The first axis of a robot arm is driven through one spur stage, and this is its large wheel, 60 a year, running at up to 1170 rpm in ISO VG 150 oil. It mates with a 20-tooth pinion of module 2 and 20° pressure angle, 105 mm away between centres, which brings 4.8 N m steadily and 15 N m in a brake stop. From the shaft's collar face as datum, the 28 mm seat runs 46 mm to the next bearing, with an 8 mm wide key from 1 to 19 mm whose top is 17 mm from the axis, the pinion's teeth cover from 3 mm before the face to 21 mm beyond it, and the case leaves a space 198 mm across.

Centres and module settle the count: 2 × 105 / 2 − 20 = 85 teeth, 174 mm over the tips. A 20 mm face stays inside the pinion's width at both ends, so small axial errors don't shorten the contact.

The worst tooth force is 15 / 0.020 = 750 N, only about 45 MPa at the root. Wear matters more: the pitch line runs at 10 m/s. Hence 42CrMo4, hobbed, with the teeth hardened. The teeth are thinned for 0.08 mm of backlash across the pair, because play here shows at the tool.

Hardening moves the bore, so it is ground afterwards to 27.95 mm, a press fit on the 28 mm seat against the collar. The broached keyway clears the key's top by 0.3 mm.

Six 25 mm holes take out nearly half a kilogram that the motor would otherwise spin up, and leave a rim almost 19 mm deep under the teeth.

The model, in CadQuery:

```python
"""Gear. It turns about z; the shaft's collar face, the datum, lies at z = -146, and the wheel runs from there down to z = -166."""

import math
import cadquery as cq

MODULE = 2
BACKLASH = 0.08
GEAR_TEETH = 85
GEAR_Y, GEAR_WIDTH = -146, 20


def polar(r, angle):
    return r * math.cos(math.radians(angle)), r * math.sin(math.radians(angle))


def gear_outline(plane, teeth, pressure=20):
    """Involute teeth of MODULE, the first of them on +x."""
    pitch = MODULE * teeth / 2
    base, root, tip = pitch * math.cos(math.radians(pressure)), pitch - 1.25 * MODULE, pitch + MODULE
    involute = lambda r: math.tan(a := math.acos(min(base / r, 1))) - a
    half = lambda r: math.degrees((math.pi * MODULE - BACKLASH) / 4 / pitch + involute(pitch) - involute(r))
    radii = [root, (root + pitch) / 2, pitch, (pitch + tip) / 2, tip]
    outline = plane.moveTo(*polar(root, -half(root)))
    for i in range(teeth):
        a, b = 360 * i / teeth, 360 * (i + 1) / teeth
        outline = (
            outline.spline([polar(r, a - half(r)) for r in radii[1:]], includeCurrent=True)
            .lineTo(*polar(tip, a + half(tip)))
            .spline([polar(r, a + half(r)) for r in radii[-2::-1]], includeCurrent=True)
            .lineTo(*polar(root, b - half(root)))
        )
    return outline.close()


GEAR_KEY = (8, 7, 18)
GEAR_BORE = 27.95
GEAR_KEYWAY = 17.3


def make_gear():
    low, root = GEAR_Y - GEAR_WIDTH, MODULE * (GEAR_TEETH - 2.5)
    # The bore's keyway (DIN 6885), on +x
    keyway = (
        cq.Workplane("XY", origin=(0, 0, low))
        .box(GEAR_KEYWAY, GEAR_KEY[0], GEAR_WIDTH, centered=(False, True, False))
    )
    return (
        gear_outline(cq.Workplane("XY", origin=(0, 0, low)), GEAR_TEETH)
        .extrude(GEAR_WIDTH)
        .faces(">Z")
        .workplane(origin=(0, 0, GEAR_Y))
        .hole(GEAR_BORE)
        .cut(keyway)
        .faces(">Z")
        .workplane(origin=(0, 0, GEAR_Y))
        .polarArray(root * 0.62 / 2, 30, 360, 6)
        .hole(25)
    )


result = make_gear()
```
